A pool robot is too heavy under water to climb walls, so spare room round its pump tower is to be filled with buoyancy. Origin: the tower's axis, on the roof of the motor case; y forward, z up.

- Displacement: at least 330 cm³, with its lift on the robot's middle plane.
- Tower: radius 27.8 mm at the roof, 27.2 at z 58, with a rounded root.
- Cable gland: at x −50, y 14, about 18 mm across, with its cable rising from it.
- Filter housing above: its neck, 84 mm wide, has its underside at z 42.
- Free room: x ±89, y −33 to 30.6, z 0 to 60.
- It goes on from above before the filter housing and must stay put without fasteners of its own.
- Depth 2 m, chlorinated water, for years without soaking up water.
- 30,000 robots a year, one in each.

The room is awkward, and any solid or flooded plastic would waste it. Closed-cell foam, foamed to shape in a shut mould, fills it in one piece and lifts by nearly its whole volume.

The block is 174 × 63 mm and 58 mm high. Above z 41.8 its middle is cut away over 86 mm, so the neck of the filter housing passes between two shoulders and keeps the float down. What remains displaces about 380 cm³, or 3.7 N of lift before the foam's own weight.

A hole of 27.1 mm radius grips the tower lightly, since the tower is wider than that all the way up. Its lower edge is bevelled to clear the rounded root. The gland and its cable stand in a notch 24 mm wide, open to the front. A like notch on the other side keeps the lift on the middle plane. All walls are upright, and soft foam comes out of the mould without draft.

The model, in CadQuery:

```python
"""Float. Closed-cell foam round the pump's tower, under the filter housing's neck; the cable's gland stands in one of its notches.
Drawn in the robot's coordinates: the tower's axis meets the motor case's roof at (0, -84, 88)."""

import cadquery as cq

SIDES = (-1, 1)
NECK_W = 84
NECK_FLOOR = 130
ROOF_Z = 88
BLOCK_GLAND = (-50, -70)
PUMP_Y = -84
TOWER_R = 27
FLOAT_W, FLOAT_D, FLOAT_Y, FLOAT_TOP = 174, 63, -85.1, 146
FLOAT_H = FLOAT_TOP - ROOF_Z

foam = (
    cq.Workplane("XY", origin=(0, FLOAT_Y, ROOF_Z))
    .box(FLOAT_W, FLOAT_D, FLOAT_H, centered=(True, True, False))
    .edges("|Z")
    .fillet(8)
)

tower = cq.Workplane("XY", origin=(0, PUMP_Y, ROOF_Z)).circle(TOWER_R + 0.1).extrude(FLOAT_H)
foam = foam.cut(tower)
foam = foam.faces("<Z").edges(cq.selectors.RadiusNthSelector(-1)).chamfer(2.4)  # clears the tower's root

notches = (
    cq.Workplane("XY", origin=(0, 0, ROOF_Z))
    .pushPoints([(s * BLOCK_GLAND[0], BLOCK_GLAND[1] + 12) for s in SIDES])
    .slot2D(48, 24, 90)
    .extrude(FLOAT_H)
)
foam = foam.cut(notches)

neck = (
    cq.Workplane("XY", origin=(0, FLOAT_Y, NECK_FLOOR - 0.2))
    .rect(NECK_W + 2, 2 * FLOAT_D)
    .extrude(FLOAT_TOP - NECK_FLOOR + 1)
)
foam = foam.cut(neck)

result = foam
```
